A brushless motor needs a laminated stator core, 17.5 mm long, inside a ring of fourteen magnets. Design the sheet.

- Magnets: faces on a 23 mm circle, turning at 4,500 rpm under load. Between them and the steel come 0.15 mm of resin and 0.35 mm of running clearance.
- Support: a 10 mm tube with a flat 4.7 mm from its centre; 0.05 mm all round for glue. The flat clocks the core.
- Winding: twelve teeth, each with nine turns of 0.5 mm wire, laid through the slot openings by a needle. Slots get 0.15 mm of insulation on every wall.
- One tooth's centreline lies 124.3° anticlockwise from the flat, to bring its coil to the lead exit.
- Torque: 0.32 N m.

Production takes 294,000 sheets a year.

Seven pole pairs at 75 turns a second give 525 Hz in the core, so the sheet is thin electrical steel, 0.35 mm, to hold down eddy currents. At 294,000 a year a progressive die pays. The strip carries a self-bonding varnish that insulates the sheets and joins the stack.

The outside is 22 mm, which leaves exactly the 0.5 mm asked for under the magnets. The bore is 10.1 mm with a matching flat.

Teeth are 1.6 mm wide. The yoke behind the slots is about 1.1 mm at its thinnest. A tooth's flux splits both ways there, so two paths give 2.2 mm and the yoke is no bottleneck. Shoes widen each tooth toward the magnets and hold the coil in. The 1.4 mm slot opening keeps 1.1 mm after insulation, enough to lay 0.5 mm wire. Slot corners are rounded to 0.25 mm.

The model, in build123d:

```python
"""Lamination."""

import math
from build123d import *

glue_gap = 0.05
teeth = 12
stator_d = 22
lamination_thickness = 0.35
yoke_r, tooth_width = 6.2, 1.6
shoe_r, shoe_tip_r, slot_opening = 10.2, 10.5, 1.4
slot_corner_r, slot_overrun = 0.25, 0.6
wire_pitch = 0.6
inner_layer = [(6.6 + wire_pitch * k, 1.25) for k in range(6)]  # along the tooth, and from its middle
tube_d = 10
tube_flat_depth = 0.3
exit_angle = 225
stator_bore = tube_d + 2 * glue_gap
first_tooth = exit_angle - math.degrees(math.atan2(inner_layer[0][1], inner_layer[0][0]))


def polar(r, angle, z=0):
    return Vector(r, 0, z).rotate(Axis.Z, angle)


def slot_corners():
    """Corners (x, y) of the slot that lies on +x, from its root out through its opening."""
    half = 180 / teeth

    def on_flank(r):
        return polar(r, half - math.degrees(math.asin(tooth_width / 2 / r)))

    side = [on_flank(yoke_r), on_flank(shoe_r), polar(shoe_r, half / 2), Vector(shoe_tip_r, slot_opening / 2), Vector(stator_d / 2 + slot_overrun, slot_opening / 2)]
    return [(p.X, -p.Y) for p in side] + [(p.X, p.Y) for p in side[::-1]]


def slots(lining=0):
    """All slots, made smaller by the thickness of their lining."""
    with BuildSketch() as one:
        Polygon(*slot_corners(), align=None)
        fillet(one.vertices(), slot_corner_r)
        if lining:
            offset(amount=-lining)
    with BuildSketch() as sketch:
        with PolarLocations(0, teeth, start_angle=first_tooth + 180 / teeth):
            add(one.sketch)
    return sketch.sketch


def stator_outline(lining=0):
    openings = slots(lining)
    with BuildSketch() as sketch:
        Circle(stator_d / 2)
        add(openings, mode=Mode.SUBTRACT)
    return sketch.sketch


def bore_outline():
    """The stator's bore, with the flat that keys it to the tube."""
    with BuildSketch() as sketch:
        Circle(stator_bore / 2)
        with Locations((0, stator_bore / 2)):
            Rectangle(stator_bore, 2 * tube_flat_depth, mode=Mode.SUBTRACT)
    return sketch.sketch


outline, bore = stator_outline(), bore_outline()
with BuildPart() as part:
    extrude(outline, amount=lamination_thickness)
    extrude(bore, amount=lamination_thickness, mode=Mode.SUBTRACT)

result = part.part
```
